- Cross-piece of a gripper finger. It joins two arms and carries the user's jaw.
- Datum: centre of its underside, finger upright, y along the pivot shaft, which lies 23 mm below.
- Arms: centred at y ±21.5, 8 mm thick and 27 mm wide. Each has a tongue 7.9 mm wide and 1 mm high along y, and M4 threads at x ±7.5 that run from 3 to 11 mm below the datum.
- Jaw: needs a channel 23 mm wide and 2 mm deep along y, its floor 7 mm up, with M6 threads at y ±10, 7 mm deep. Nothing may stand above the floor.
- The opposite finger's cross-piece is 3 mm away and may be touched when closing empty.
- Load: up to 5.6 N m about the shaft.
- 3,000 a year.

The jaw's floor at 7 mm and its 2 mm channel make the bridge 9 mm high. It is 27 × 51 mm, flush with the arms. At the floor, 5.6 N m becomes 5.6 / 0.03 = 187 N, and the bridges also knock together when closing empty. C45 flat bar, milled in two set-ups and nickel plated, takes both.

Four M4 × 12 screws hold it down. Counterbores 4.3 mm deep sink their 4 mm heads under the jaw and leave 2.7 mm below. Toward the end faces they leave a skin of only 0.35 mm, and 0.2 mm at the mouth, which carries nothing but can be dented.

The grooves for the tongues are 8 mm wide and 1.2 mm deep, so the bridge seats on the arms' flat tops. They run in 11 mm, which keeps the cutter's 2.75 mm corner radius clear of the tongue's end.

CAD program (CadQuery, mm):

```python
"""Finger bridge."""

import cadquery as cq

EDGE = 0.3  # edge break and lead-in of seats
SINK = 0.6  # a tapped hole's mouth is this much wider than its thread
M6 = (6, 1, 5.1)
FINGER_W, FINGER_T, FINGER_REACH = 27, 51, 32
ARM_T, ARM_REACH = 8, 23
ARM_Y = (FINGER_T - ARM_T) / 2
GROOVE_W, GROOVE_DEPTH = 8, 1.2
GROOVE_L, GROOVE_R = 11, 2.75
BRIDGE_H = FINGER_REACH - ARM_REACH
CHANNEL_W, CHANNEL_DEPTH = 23, 2
BRIDGE_FLOOR = BRIDGE_H - CHANNEL_DEPTH
JAW_HOLE_Y = 10
SCREW_X, SCREW_HOLE_D, COUNTERBORE_D, COUNTERBORE_DEPTH, COUNTERBORE_EDGE = 7.5, 4.3, 7.3, 4.3, 0.15

bridge = (
    cq.Workplane("XY")
    .box(FINGER_W, FINGER_T, BRIDGE_H, centered=(True, True, False))
    .edges("|Z")
    .chamfer(EDGE)
    .faces("|Z")
    .edges()
    .chamfer(EDGE)
)

# Channel that locates the user's jaw
wall = [(CHANNEL_W / 2, BRIDGE_FLOOR), (CHANNEL_W / 2, BRIDGE_H - EDGE), (CHANNEL_W / 2 + EDGE, BRIDGE_H)]
channel = (
    cq.Workplane("XZ")
    .polyline(wall + [(-x, z) for x, z in reversed(wall)])
    .close()
    .extrude(FINGER_T / 2, both=True)
)

# Grooves for the arms' tongues
grooves = (
    cq.Workplane("XY")
    .pushPoints([(0, -FINGER_T / 2), (0, FINGER_T / 2)])
    .box(GROOVE_W, 2 * GROOVE_L, GROOVE_DEPTH, centered=(True, True, False))
    .edges("|Z")
    .fillet(GROOVE_R)
)

result = (
    bridge.cut(channel)
    .cut(grooves)
    .copyWorkplane(cq.Workplane("XY", origin=(0, 0, BRIDGE_FLOOR)))
    .rarray(2 * SCREW_X, 2 * ARM_Y, 2, 2)
    .cboreHole(SCREW_HOLE_D, COUNTERBORE_D, COUNTERBORE_DEPTH)
    .edges("%CIRCLE")
    .edges(">Z")
    .chamfer(COUNTERBORE_EDGE)
    .pushPoints([(0, -JAW_HOLE_Y), (0, JAW_HOLE_Y)])
    .cskHole(M6[0], M6[0] + SINK, 90)
)
```
